Plugs and cables inside a robot's elbow are reached through an opening under a thin lid. The joint must keep out dust and splashes to IP54. Sizes are from the elbow's axis, x forward and y across.

- Lid: 3 mm aluminium sheet, x −162 to 108, y ±50, corners 6.
- Opening in the milled housing: x −138 to 56, y ±33, corners 14.
- Eight M5 screws at x −150, −69, 12 and 93, y ±42.
- The lid must not bow noticeably between screws.
- It is opened for service and closed again.
- 300 a year.

With screws 81 mm apart, a 3 mm lid could bow over solid rubber. Closed-cell foam yields at a much lower pressure, so I use a 2 mm sheet and press it to 1.4 mm.

The outline follows the lid and the window follows the opening. That leaves a land 17 mm wide along the sides, 24 mm at the rear and 52 mm at the front. All eight holes, 5.5 mm across, lie within the land, so foam surrounds each screw. It is one piece without a joint, cut with a steel-rule die in a single stroke.

The part in build123d (millimetres):

```python
"""Elbow gasket."""

import math
from typing import NamedTuple
from build123d import *

X, Y, Z = Vector(1, 0, 0), Vector(0, 1, 0), Vector(0, 0, 1)
CLEAR = {3: 3.4, 4: 4.5, 5: 5.5, 6: 6.6, 8: 9, 10: 11, 12: 13.5}
FOAM_T = 2


def on(at, way):
    """The plane through at that looks along way."""
    return Plane(origin=at, z_dir=way, x_dir=Y if abs(way.X) > 0.99 else (X - way * way.X).normalized())


def corner_arcs(points):
    """For each corner (x, y) or (x, y, radius) of a closed outline: where its arc starts, passes and ends."""
    out = []
    for k, p in enumerate(points):
        here = Vector(p[0], p[1])
        if len(p) < 3 or not p[2]:
            out.append((here,))
            continue
        a, b = ((Vector(q[0], q[1]) - here).normalized() for q in (points[k - 1], points[(k + 1) % len(points)]))
        half = math.acos(a.dot(b)) / 2
        out.append((here + a * (p[2] / math.tan(half)), here + (a + b).normalized() * (p[2] / math.sin(half) - p[2]), here + b * (p[2] / math.tan(half))))
    return out


def outline(points):
    """A face from its corners, (x, y) or (x, y, radius)."""
    arcs, edges = corner_arcs(points), []
    for arc, after in zip(arcs, arcs[1:] + arcs[:1]):
        if len(arc) == 3:
            edges.append(Edge.make_three_point_arc(*arc))
        if (after[0] - arc[-1]).length > 1e-5:
            edges.append(Edge.make_line(arc[-1], after[0]))
    face = Face(Wire(edges))
    return face if face.normal_at().Z > 0 else -face


def oblong(x0, x1, y0, y1, r=0):
    return [(x0, y0, r), (x1, y0, r), (x1, y1, r), (x0, y1, r)]


def prism(plane, points, height, draft=0.0):
    """The outline on plane, raised along its normal; with draft it narrows on the way."""
    with BuildPart() as solid:
        extrude(plane * outline(points), height, dir=plane.z_dir, taper=draft)
    return solid.part


LID_T = 3
CASE_TOP = 243
CASE_LID = (-162, 108, 50)  # from, to, half width
CASE_OPENING = oblong(CASE_LID[0] + 24, 56, -33, 33, 14)
CASE_LID_SCREWS = [Vector(x, y, CASE_TOP) for x in range(-150, 94, 81) for y in (-42, 42)]


class Sheet(NamedTuple):
    t: float
    edge: list  # corners, or a diameter
    holes: list = []  # (x, y, diameter)
    windows: list = []  # outlines
    ticks: list = []  # engraved lines


def holes_in(plane, points, d):
    return [(q.X, q.Y, d) for q in (plane.to_local_coords(Vector(p)) for p in points)]


CASE_LID_FACE = on((0, 0, CASE_TOP), Z)
ELBOW_LID = Sheet(LID_T, oblong(*CASE_LID[:2], -CASE_LID[2], CASE_LID[2], 6), holes_in(CASE_LID_FACE, CASE_LID_SCREWS, CLEAR[5]))


def foam_under(lid, opening):
    return lid._replace(t=FOAM_T, windows=[opening])


ELBOW_GASKET = foam_under(ELBOW_LID, CASE_OPENING)
sheet = ELBOW_GASKET

with BuildPart() as piece:
    with BuildSketch():
        add(outline(sheet.edge)) if isinstance(sheet.edge, list) else Circle(sheet.edge / 2)
        for x, y, d in sheet.holes:
            with Locations((x, y)):
                Circle(d / 2, mode=Mode.SUBTRACT)
        for window in sheet.windows:
            add(outline(window), mode=Mode.SUBTRACT)
    extrude(amount=sheet.t)
    for (x0, y0), (x1, y1) in sheet.ticks:
        add(prism(Plane.XY.offset(sheet.t - 0.3), oblong(x0 - 0.1, x1 + 0.1, y0, y1), 1), mode=Mode.SUBTRACT)

result = piece.part
```
